Two of these parts stand 50 mm apart on the end plate of a drill mast and carry a 30 mm pin, 110 mm above the plate. Eighty are needed a year. On the pin run two rope sheaves of 140 mm diameter. One sits 12.5 mm off the middle and turns a rope with 20 kN on each side, so the pin is pulled toward the plate with 40 kN. A socket screw's head, 24 mm across and 16 mm high, stands on the plate 0.5 mm from the nearer part's inner face and 13.5 mm to one side of the pin. Two more heads, of M12 socket screws and 18 mm across, stand 3.5 mm from the other part's outer face, 72.5 mm from the pin on that same side and 45.5 mm on the opposite one. A sheet guard rests on top, 197 mm above the plate, on two M6 screws at 32 mm each side of the pin. Its skirts hang 70 mm down and are 148 mm apart inside.

The sheave's offset puts 70 % of the 40 kN, or 28 kN, on the nearer lug. A laser-cut S355 plate of 12 mm takes it; the pin bears on it with 78 MPa.

A window 45 mm high at the foot leaves no weld beside the screw head, which has only 0.5 mm to spare. It leaves two legs, 14 and 45 mm wide. The narrow one takes about 60 % of the load, 17 kN on 168 mm², or 100 MPa.

The other lug has an M12 screw head 3.5 mm outside each leg, and a 5 mm fillet there would keep the heads from seating. So the outer edge of both feet has a 6 mm bevel, to be filled flush instead of a fillet. The two lugs are alike and stand the same way round, so on the nearer one the bevel faces inward, and is filled flush there too.

Above, the plate tapers from the wide leg to 104 mm at the top, so it passes inside the guard's skirts. Its top edge is the guard's seat, with two M6 holes tapped into it. Beside the pin hole, a tapped M10 hole takes the screw that stops the pin from turning. The pin holes are bored in line after welding, so the pin goes through both lugs.

CAD program (CadQuery, mm):

```python
"""Top sheave lug, drawn lying flat: y is the height above the end plate, x is measured from the pin, and z is the thickness."""

import math
import cadquery as cq


def polar(r, angle, centre=(0, 0)):
    return centre[0] + r * math.cos(math.radians(angle)), centre[1] + r * math.sin(math.radians(angle))


def both(value):
    return -value, value


KEEPER_OUT = 14
KEEPER = 10
PLATE = 12
THIN = 3
BEAM_TOP = 5000
END_T = 20
SHEAVE_OUT = 110
SHEAVE_PIN = (0, SHEAVE_OUT, -45)
GUARD_TOP = 5220
GUARD_SCREWS_Y = both(32)
FOOT_BEVEL = 6  # filled flush, for a fillet would meet the M12 screw heads


def pin_hole(body, d, pivot):
    """The bore for a pin and the tapped hole for its keeper screw; a pivot is (x, y, the way to the screw)."""
    return (
        body.faces(">Z").workplane(origin=(0, 0, PLATE))
        .pushPoints([pivot[:2]]).hole(d)
        .pushPoints([polar(d / 2 + KEEPER_OUT, pivot[2], pivot)]).hole(KEEPER)
    )


def sheave_lug(top):
    lug = (
        cq.Workplane("XY")
        .polyline([(-52, 0), (-38, 0), (-38, 45), (45, 45), (45, 0), (90, 0), *top]).close()
        .extrude(PLATE)
        .edges("|Z").edges(cq.selectors.BoxSelector((-39, 44, -1), (46, 46, PLATE + 1)))
        .fillet(15)
    )
    return pin_hole(lug, 30, SHEAVE_PIN)


high = GUARD_TOP - THIN - BEAM_TOP - END_T
result = (
    sheave_lug([(52, high), (-52, high)])
    .faces(">Y").workplane(origin=(0, high, PLATE / 2))
    .pushPoints([(y, 0) for y in GUARD_SCREWS_Y]).hole(6, 17)
    .faces("<Y").edges(">Z").chamfer(FOOT_BEVEL)
)
```
